A chromed piston rod, 34.9 mm in diameter, slides through the front cap of an electric cylinder at up to 250 mm/s and needs a guide. Take the ledge in the cap as datum. The guide's seat is a 39 mm bore that runs 15 mm inward from there, and a 3 mm grease way enters it 3 mm from the ledge. A buffer ring with a 39.5 mm bore stands round the guide from 15 to 42 mm, held by a barb that springs 0.4 mm. If the buffer is fully squeezed, the piston's 39 mm nose must meet the guide 29 mm from the ledge, with about 6 kN left to carry. The order is for 360 a year.

One ring does three jobs: it guides the rod, ends the stroke, and locks the buffer. Phosphor bronze suits a greased chromed rod and stands the blow. The ring is turned from bar.

It is 29 mm long, so that its free end is the metal stop. That end has about 164 mm² inside its broken edges, and 6 kN presses on it with 37 MPa. The cap's ledge takes the force at the other end.

The outside is 39.08 mm for a press fit in the 39 mm seat. Pressing closes the bore by about 0.06 mm, so it is turned to 35.06 mm and ends with 0.1 mm of play on the rod within the seat. Toward the free end, which nothing squeezes, the play stays at about 0.16 mm.

Inside the buffer the gap is only 0.2 mm a side, less than the 0.4 mm that the barb needs to let go. One 3 mm hole meets the grease way.

The part in CadQuery (millimetres):

```python
"""Rod bush, with its free end at z = 0 and the cap's ledge at z = 29. It reaches into the front buffer, whose barb it locks: its free end is the rigid stop of the way out."""

import cadquery as cq

SPIGOT_L = 5
GREASE_D = 3
FRONT_NIPPLE = 10
SQUEEZE = 5  # from the first touch to the metal
STOP_SEAT = 3
FRONT_STOP_L = 27
PISTON_NOSE_L = 8
ROD_D = 35
BUSH_OD = 39
BUSH_SEAT = 15
BUSH_PRESS, BUSH_CLOSES = 0.08, 0.06  # its bore closes to size as it is pressed in
FRONT_STOP_AT = STOP_SEAT - SPIGOT_L
BUSH_L = BUSH_SEAT + FRONT_STOP_L - PISTON_NOSE_L - SQUEEZE
BUSH_LEDGE = FRONT_STOP_AT + BUSH_SEAT
BUSH_AT = BUSH_LEDGE - BUSH_L


def ring_profile(outside, bore, length, edge=0.3):
    """A ring with broken edges."""
    return [(bore, edge), (bore + 2 * edge, 0), (outside - 2 * edge, 0), (outside, edge), (outside, length - edge), (outside - 2 * edge, length), (bore + 2 * edge, length), (bore, length - edge)]


BUSH_PROFILE = ring_profile(BUSH_OD + BUSH_PRESS, ROD_D + BUSH_CLOSES, BUSH_L)

bush = (
    cq.Workplane("XZ")
    .polyline([(d / 2, z) for d, z in BUSH_PROFILE])
    .close()
    .revolve(360, (0, 0, 0), (0, 1, 0))
)

grease_hole = (
    cq.Workplane("XZ", origin=(0, 0, FRONT_NIPPLE - BUSH_AT))
    .circle(GREASE_D / 2)
    .extrude(-BUSH_OD)
)

result = bush.cut(grease_hole)
```
